An underwater arm needs a forearm to join its elbow joint to its wrist joint. Both joints are drums with a flat pad, about 54 across the drum and 68 along it. Each pad has four M8 threads, 38 across by 40 along, and two 10 mm dowels standing proud, 44 apart along the drum.

Datum: the elbow pad's middle, x towards the hand. The elbow's drum lies across x, under the part. The wrist's drum lies along x, on the opposite face, with its pad centred at x 288.

A two-piece plastic cover closes round the wrist from both sides. Inside it is 148 wide and 178 long, centred at x 288, and it takes four small screws a side at 22 and 66 either way from there. The part enters it from the elbow's side, through an opening 91 wide in its 4 mm end wall.

The elbow can put 484 N m into the part, bending it out of its plane, and the arm's slew joint up to as much in its plane. Sea water. Six a year.

Two pads on opposite faces call for a flat plate, milled from 15.88 mm 6061-T6 and anodised. Six a year need nothing more.

The weakest place is the elbow end, 84 wide, with two 9 mm screw holes in line. At 484 N m the 66 mm left there sees 484,000 / 2,770 = 175 MPa, against a yield of 276.

For each pair of dowels there is one round hole and one slot, 1.5 mm longer than wide along the pair. The dowels take the torque in the plate's plane without fighting over the spacing; at 44 mm apart each carries 11 kN. The M8 screws have clearance holes.

From x 201 to 375 the plate widens to 148, so the cover's halves sit against its edges, with 2 mm to spare at each end. Eight M4 threads in those edges hold the cover.

The model, in build123d:

```python
"""Forearm plate."""

from build123d import *

PITCH = {3: 0.5, 4: 0.7, 5: 0.8, 6: 1, 8: 1.25, 10: 1.5, 12: 1.75, 16: 2, 11.11: 1.27, 15.88: 1.411, 25.4: 1.814}
CLEAR = {3: 3.4, 4: 4.5, 5: 5.5, 6: 6.6, 8: 9, 10: 11, 12: 13.5, 16: 17.5}
SIDES = (-1, 1)
CORNERS = [(sx, sy) for sx in SIDES for sy in SIDES]
MOD_PAD = (38, 40)
DOWEL = (10, 20, 11)
PAD_DOWEL_SPAN = 44
DOWEL_SLOT = 1.5
FOREARM = 288
FOREARM_T = 15.88
FOREARM_W = 148
BOX_L = 186
BOX_WALL = 4
BOX_SCREWS = (-66, -22, 22, 66)
PIN_PLAY = 0.03
DOWN = (Align.CENTER, Align.CENTER, Align.MAX)
Y = Vector(0, 1, 0)
Z = Vector(0, 0, 1)


def frame(origin, z=Z, x=None):
    return Location(Plane(origin=origin, z_dir=z, x_dir=x))


def outline(corners, plane=Plane.XY):
    """A flat shape from (x, y, corner radius)."""
    with BuildSketch(plane) as shape:
        with BuildLine():
            Polyline(*[c[:2] for c in corners], close=True)
        make_face()
        for x, y, radius in corners:
            if radius:
                fillet(shape.vertices().sort_by_distance((x, y, 0))[0], radius)
    return shape.sketch


def holes(places, d, depth):
    """Holes along each place's -z."""
    with Locations(*places):
        Cylinder(d / 2, depth, align=DOWN, mode=Mode.SUBTRACT)


def tapped(places, size, depth):
    """Blind threads, with the tap drill running on past them."""
    holes(places, size, depth)
    holes(places, round(size - PITCH[size], 1), depth + 2.5 * PITCH[size])


def dowel_slots(places, depth):
    """Close on a dowel across each place's x and free along it, so that it takes torque without locating a second time."""
    with BuildSketch(*[Plane(place) for place in places]) as slots:
        SlotCenterToCenter(DOWEL_SLOT, DOWEL[0] + PIN_PLAY)
    extrude(slots.sketch, -depth, mode=Mode.SUBTRACT)


def pad_seat(middle, depth):
    """A hole and a slot for the dowels of a module's pad; middle's x runs along the module."""
    holes([middle * Pos(-PAD_DOWEL_SPAN / 2, 0, 0)], DOWEL[0] + PIN_PLAY, depth)
    dowel_slots([middle * Pos(PAD_DOWEL_SPAN / 2, 0, 0)], depth)


def pad_places(x, z):
    """A module's four pad screws about x, for a module whose axis runs along y."""
    return [Pos(x + sx * MOD_PAD[0] / 2, sy * MOD_PAD[1] / 2, z) for sx, sy in CORNERS]


WRIST_PAD = [Pos(FOREARM + sx * MOD_PAD[1] / 2, sy * MOD_PAD[0] / 2, FOREARM_T) for sx, sy in CORNERS]
BOX_FIXINGS = [frame((FOREARM + x, side * FOREARM_W / 2, FOREARM_T / 2), Y * side) for side in SIDES for x in BOX_SCREWS]

half, tip = FOREARM_W / 2, FOREARM + BOX_L / 2 - BOX_WALL - 2
starboard = [(-36, 42, 12), (FOREARM - BOX_L / 2 + BOX_WALL + 2, 42, 8), (FOREARM - BOX_L / 2 + BOX_WALL + 2, half, 6), (tip, half, 6)]
with BuildPart() as plate:
    extrude(outline(starboard + [(x, -y, r) for x, y, r in starboard[::-1]]), FOREARM_T, dir=Z)
    holes(pad_places(0, FOREARM_T) + WRIST_PAD, CLEAR[8], FOREARM_T)
    pad_seat(frame((0, 0, FOREARM_T), Z, Y), FOREARM_T)
    pad_seat(Pos(FOREARM, 0, FOREARM_T), FOREARM_T)
    tapped(BOX_FIXINGS, 4, 10)

result = plate.part
```
